This is the plate on which buyers of a classroom robot car mount their own electronics, often bare boards with the solder side down. Measure from its centre, x forward, y left.

It rests on four M3 posts at ±92, ±75.5 and is screwed down from above. It carries 1 kg. The car spins about the centre in a 290 mm lane.

It must take:
- a 9 g servo near each end, on the centreline: opening 23 × 12.5 mm, screws 28 mm apart;
- a controller on M3 screws at (13.7, 48.3), (61.8, 40.8), (14.2, −18.3), (60, −17.5), (62, −35.3);
- other boards at (18.5, 33.5), (45.2, 33.5), (18.5, 17), (46.5, 17), (13.3, −35.2);
- motor plugs from below, 7.3 × 4.8 mm in section;
- cable ties along the edges.

Indoors, 2,000 a year, and it has to be cheap.

Bare solder joints rule out metal, and 2,000 a year won't pay for a mould this size. I use 3 mm acrylic, laser-cut, because then extra holes need no tooling.

The outline is 160 mm wide with ends on a 128 mm radius about the centre, so no corner sweeps outside a 256 mm circle. A shallow recess marks the rear.

Servo windows sit at x ±78, with 2.5 mm screw holes. Only 1.25 mm of acrylic is left between window and screw hole, which the servo dictates. The controller gets 3.4 mm clearance holes and the other boards 3 mm ones, with more 3 mm holes in rows at both ends. Four oblongs, 8 mm wide, pass the plugs. Slots 5 mm wide along both edges take the ties.

The openings leave about 95 mm of net width at mid-length. With 10 N there, over 184 mm, the stress is 460/142 = 3.2 MPa and the sag a little over 2 mm. Chevrons mark the front, crescents the rear.

The model, in build123d:

```python
"""Top deck."""

from math import cos, radians, sin, tan
from build123d import *

SHEET = 3
DECK_W, END_R, CORNER_R = 160, 128, 6
RECESS_X, RECESS_W, RECESS_FLARE, RECESS_R = -114.5, 68, 22, 2
POST_X, POST_Y = 92, 75.5
M3_CLEAR = 3.4
HOLE = 3
ROW_PITCH, ROW_ANGLE, ROW_HOLES = 7, 27.5, 6          # a row runs inward from each post
END_ROW_X, FRONT_ROW_Y, REAR_HOLE_Y = 108, (0, 9, 17, 25), 25
REAR_SLOT_L = 37.5
CORNER_SLOT = ((-102.5, 38), (-89.4, 63.6))
CORNER_HOLE = (-87.5, 46.5)
EDGE_Y, EDGE_SLOT_W, EDGE_HOLE_X = 68, 5, 82.5
EDGE_SLOTS = ((0, 55), (45, 22), (70, 12))             # centre, length
SERVO_X, SERVO_WINDOW = 78, (23, 12.5)                 # takes a 9 g micro servo (SG90), screws 28 apart
SERVO_SCREWS, SERVO_HOLE, SERVO_SIDE_HOLE = 28, 2.5, (93.3, 7)
DIAGONAL_SLOT, WIDE_SLOT = ((68.3, 18), (93, 35.2)), 3.5
HEX_X, HEX_Y, HEX_R = 29, 38.7, 7
OBLONG_W, OBLONG_ALONG, OBLONG_ACROSS, OBLONG_Y = 8, 23, 18, 17.5
CROSS_SLOT_L = 40.5
CRESCENT_AT, CRESCENT_R, CRESCENT_FROM = (-61, 45.6), 12, 58
CHEVRON_AT, CHEVRON_PITCH, CHEVRON_H, CHEVRON_W = (66.3, 47.7), 10, 12.6, 5
CHEVRON_RUN, CHEVRON_R = 7.6, (2, 3)
TOP_PAIRS = ((-81.7, 58), (-48, 18.8), (-11, 18.8), (37.5, 32), (76.5, 32))
BOARD_HOLES = ((18.5, 33.5), (45.2, 33.5), (18.5, 17), (46.5, 17), (13.3, -35.2))
CONTROLLER_HOLES, CONTROLLER_HOLE = ((13.7, 48.3), (61.8, 40.8), (14.2, -18.3), (60, -17.5), (62, -35.3)), 3.4


def pairs(*points):
    """Each point, left and right."""
    return sorted({(x, side * y) for x, y in points for side in (1, -1)})


def fours(*points):
    """Each point, left and right, front and rear."""
    return pairs(*[(end * x, y) for x, y in points for end in (1, -1)])


def slot_between(a, b, width):
    with BuildSketch(mode=Mode.PRIVATE) as slot:
        SlotCenterPoint(((a[0] + b[0]) / 2, (a[1] + b[1]) / 2), b, width)
    return slot.sketch


def deck_blank():
    """The outline, the post holes, the holes at both ends and the one in the centre."""
    flare = END_R * tan(radians(RECESS_FLARE))
    row = [(POST_X + k * ROW_PITCH * sin(radians(ROW_ANGLE)), POST_Y - k * ROW_PITCH * cos(radians(ROW_ANGLE))) for k in range(1, ROW_HOLES + 1)]
    with BuildSketch(mode=Mode.PRIVATE) as blank:
        with Locations(Rot(Z=90)):
            Circle(END_R)
        Rectangle(3 * END_R, DECK_W, mode=Mode.INTERSECT)
        fillet([v for v in blank.vertices() if abs(v.Y) > DECK_W / 2 - 1], CORNER_R)
        Polygon((RECESS_X, -RECESS_W / 2), (RECESS_X, RECESS_W / 2), (RECESS_X - END_R, RECESS_W / 2 + flare), (RECESS_X - END_R, -RECESS_W / 2 - flare), align=None, mode=Mode.SUBTRACT)
        fillet([v for v in blank.vertices() if v.X < RECESS_X + 1], RECESS_R)
        with Locations(*fours((POST_X, POST_Y))):
            Circle(M3_CLEAR / 2, mode=Mode.SUBTRACT)
        with Locations(*fours(*row), *pairs(*[(END_ROW_X, y) for y in FRONT_ROW_Y], (-END_ROW_X, REAR_HOLE_Y), CORNER_HOLE)):
            Circle(HOLE / 2, mode=Mode.SUBTRACT)
        with Locations((-END_ROW_X, 0)):
            SlotOverall(REAR_SLOT_L, HOLE, rotation=90, mode=Mode.SUBTRACT)
        for side in (1, -1):
            add(slot_between(*[(x, side * y) for x, y in CORNER_SLOT], HOLE), mode=Mode.SUBTRACT)
        Circle(HOLE / 2, mode=Mode.SUBTRACT)
    return blank.sketch


def chevron():
    with BuildSketch(mode=Mode.PRIVATE) as arrow:
        h = CHEVRON_H / 2
        Polygon((0, -h), (CHEVRON_W, -h), (CHEVRON_W + CHEVRON_RUN, 0), (CHEVRON_W, h), (0, h), (CHEVRON_RUN, 0), align=None)
        for x, r in zip((CHEVRON_RUN, CHEVRON_W + CHEVRON_RUN), CHEVRON_R):
            fillet(arrow.vertices().sort_by_distance((x, 0, 0))[0], r)
    return arrow.sketch


with BuildPart() as deck:
    with BuildSketch():
        add(deck_blank())
        # Cable-tie slots along both edges
        for x, length in EDGE_SLOTS:
            with Locations(*fours((x, EDGE_Y))):
                SlotOverall(length, EDGE_SLOT_W, mode=Mode.SUBTRACT)
        with Locations(*fours((EDGE_HOLE_X, EDGE_Y))):
            Circle(EDGE_SLOT_W / 2, mode=Mode.SUBTRACT)
        # A servo window at each end, between two diagonal slots
        with Locations(*fours((SERVO_X, 0))):
            Rectangle(*SERVO_WINDOW, mode=Mode.SUBTRACT)
            with GridLocations(SERVO_SCREWS, 0, 2, 1):
                Circle(SERVO_HOLE / 2, mode=Mode.SUBTRACT)
        for end, side in fours((1, 1)):
            add(slot_between(*[(end * x, side * y) for x, y in DIAGONAL_SLOT], WIDE_SLOT), mode=Mode.SUBTRACT)
        # Wire openings and cross slots in the middle
        with Locations(*fours((HEX_X, HEX_Y))):
            RegularPolygon(HEX_R, 6, rotation=90, mode=Mode.SUBTRACT)
        with Locations(*pairs((0, HEX_Y))):
            SlotOverall(OBLONG_ALONG, OBLONG_W, mode=Mode.SUBTRACT)
        with Locations(*pairs((0, OBLONG_Y))):
            SlotOverall(OBLONG_ACROSS, OBLONG_W, rotation=90, mode=Mode.SUBTRACT)
        with Locations(*fours((HEX_X, 0))):
            SlotOverall(CROSS_SLOT_L, HOLE, rotation=90, mode=Mode.SUBTRACT)
        # Crescents behind, chevrons in front
        for side in (1, -1):
            with BuildLine(mode=Mode.PRIVATE) as bow:
                CenterArc((CRESCENT_AT[0], side * CRESCENT_AT[1]), CRESCENT_R, side * CRESCENT_FROM, side * 180)
            SlotArc(bow.edge(), WIDE_SLOT, mode=Mode.SUBTRACT)
        arrow = chevron()
        with Locations(*pairs(*[(CHEVRON_AT[0] + k * CHEVRON_PITCH, CHEVRON_AT[1]) for k in range(3)])):
            add(arrow, mode=Mode.SUBTRACT)
        # Screw holes for the buyer's boards and battery holder
        with Locations(*pairs(*TOP_PAIRS), *fours(SERVO_SIDE_HOLE), *BOARD_HOLES):
            Circle(HOLE / 2, mode=Mode.SUBTRACT)
        with Locations(*CONTROLLER_HOLES):
            Circle(CONTROLLER_HOLE / 2, mode=Mode.SUBTRACT)
    extrude(amount=SHEET)

result = deck.part
```
